Heights are above the top of the disc that holds the stem.

- Ends the upward travel of a gripper's sprung plate, and shows an inductive switch that the plate is up.
- Disc: 11 mm thick, M12 thread right through, free for 3 mm below. A lock nut 6 mm high lies on it.
- On top of the stem: rubber buffer, 20 mm across and 9 mm high, with an M5 stud 6 mm long.
- The buffer meets a fixed face 47.4 mm up after 20 mm of travel. The height must be adjustable.
- Switch: fixed, looks sideways at the stem's axis from 12 mm away, between 29.4 and 39.4 mm up; range 5 mm on steel. It must see nothing with the plate down.
- Push on the stop: 500 N.
- Dry hall; 100 a year.

The switch needs steel in front of it, and the fitter needs something to turn, so one hexagon serves both. It is 18 mm across flats and passes the switch at 1.6 to 3 mm, well inside the range in whatever position the nut locks it.

The travel sets the height: 47.4 - 20 - 9 puts the stem's top at 18.4 mm. The 9 mm hexagon then lies 11 mm below the switch when the plate is down, and from 29.4 to 38.4 mm, right in front of it, when the plate is up.

The M12 shank is 20 mm long and reaches 10.6 mm into the disc. The M5 thread on top is 7.3 mm deep for the 6 mm stud. A relief of 9.4 mm lets the shank's thread run out; there 500 N gives about 9 MPa.

It is turned from free-cutting hexagon bar and nickel plated against rust.

The part in build123d (millimetres):

```python
"""Stop stem. Adjustable upper stop, whose hexagon is the flag of the proximity switch; z = 0 is its top."""

import math
from collections import namedtuple
from build123d import *

Thread = namedtuple("Thread", "d pitch core")
M5 = Thread(5, 0.8, 4.2)
M12 = Thread(12, 1.75, 10.2)
RUN_ON = 2  # pitches of core hole under a blind thread
DRILL_POINT = 0.3  # height of a 118 degree point, in diameters
STOP_AF = 18
STOP_HEX_H = 9
STOP_SHANK_L, STOP_TIP, STOP_TAP = 20, 1.2, 7.3
STOP_RELIEF_D, STOP_RELIEF_L = 9.4, 2.65
UNDER_TOP = (Align.CENTER, Align.CENTER, Align.MAX)


def drilled(d, depth):
    Hole(d / 2, depth)
    with Locations((0, 0, -depth)):
        Cone(0, d / 2, DRILL_POINT * d, align=UNDER_TOP, mode=Mode.SUBTRACT)


def tapped(thread, depth):
    drilled(thread.core, depth + RUN_ON * thread.pitch)
    Hole(thread.d / 2, depth)


def half_section(*points):
    """The section of a round piece from (radius, z) corners; a third number rounds that corner."""
    with BuildSketch(Plane.XZ) as section:
        with BuildLine():
            Polyline(*[p[:2] for p in points], close=True)
        make_face()
        for r, z, radius in (p for p in points if len(p) > 2):
            fillet(section.vertices().sort_by_distance((r, z, 0))[0], radius)
    return section.sketch


def hexagon(af, z=0):
    with BuildSketch(Plane.XY.offset(z)) as section:
        RegularPolygon(af / 2, 6, major_radius=False)
    return section.sketch


def corners(af):
    """The radius to the corners of a hexagon."""
    return af / math.sqrt(3)


flat, edge, end = STOP_AF / 2, corners(STOP_AF) + 0.2 - STOP_AF / 2, -STOP_HEX_H - STOP_SHANK_L
with BuildPart() as stem:
    revolve(half_section((0, 0), (flat, 0), (flat + edge, -edge / 2), (flat + edge, edge / 2 - STOP_HEX_H), (flat, -STOP_HEX_H), (STOP_RELIEF_D / 2, -STOP_HEX_H),
                         (STOP_RELIEF_D / 2, -STOP_HEX_H - STOP_RELIEF_L), (M12.d / 2, -STOP_HEX_H - STOP_RELIEF_L), (M12.d / 2, end + STOP_TIP), (M12.d / 2 - STOP_TIP, end), (0, end)), Axis.Z)
    extrude(hexagon(STOP_AF), end, mode=Mode.INTERSECT)
    tapped(M5, STOP_TAP)

result = stem.part
```
